Slide switches on a prosthetic arm have an acetal lever of only 2 x 1.5 mm, standing 2 mm above the switch's frame, which is too small for a fingertip; this knob enlarges it. The lever moves 2 mm along its longer side, in an opening 6.8 mm long and 3.9 mm wide, and the surface round the opening lies 1.0 to 1.4 mm above the frame. It's pushed by a fingertip a few times a day and must not be knocked over by accident; with two in each product, 600 are needed a year.

A fingertip needs more edge to push on, but a tall knob would be moved by every sleeve. So the knob grows sideways and not upward: 3.8 x 3.3 mm, with its top level with the lever's. It stands 0.6 to 1.0 mm above the surface round it.

In the opening it keeps 0.5 mm at each end of its 2 mm travel, so the switch's own stops end the stroke, and 0.3 mm at each side. Its underside clears the frame by 0.2 mm, so it doesn't drag.

A 2.2 x 1.7 mm hole goes right through and fits over the lever with 0.1 mm a side for adhesive. That leaves walls of 0.8 mm all round. Acetal bonds badly, so the lever is first wiped with a primer for cyanoacrylate, and the knob is set on with a little of the gel kind, which doesn't run into the switch. The corners are rounded to 0.4 mm for the finger. Printed PA12 is strong enough for a fingertip's push, and many of these tiny pieces fit into one powder bed.

The part in FreeCAD (millimetres):

```python
"""Switch knob. Origin under the middle of the lever, level with the switch's underside, 4.5 below the top of its frame; the lever moves along X."""

import FreeCAD as App
import Part
from FreeCAD import Vector

PRINT_PLAY = 0.2
SWITCH_SIZE = (8.6, 4.4, 4.5)
LEVER_SIZE, KNOB_SIZE = (2, 1.5, 2), (3.8, 3.3)


def both(half):
    return -half, half


def brick(x, y, z):
    return Part.makeBox(x[1] - x[0], y[1] - y[0], z[1] - z[0], Vector(x[0], y[0], z[0]))


knob = brick(both(KNOB_SIZE[0] / 2), both(KNOB_SIZE[1] / 2), (SWITCH_SIZE[2] + PRINT_PLAY, SWITCH_SIZE[2] + LEVER_SIZE[2]))
upright = [e for e in knob.Edges if e.BoundBox.ZLength > 1]
knob = knob.makeFillet(0.4, upright)
knob = knob.cut(brick(both(LEVER_SIZE[0] / 2 + 0.1), both(LEVER_SIZE[1] / 2 + 0.1), (0, 10)))

result = knob
Part.show(result)
```
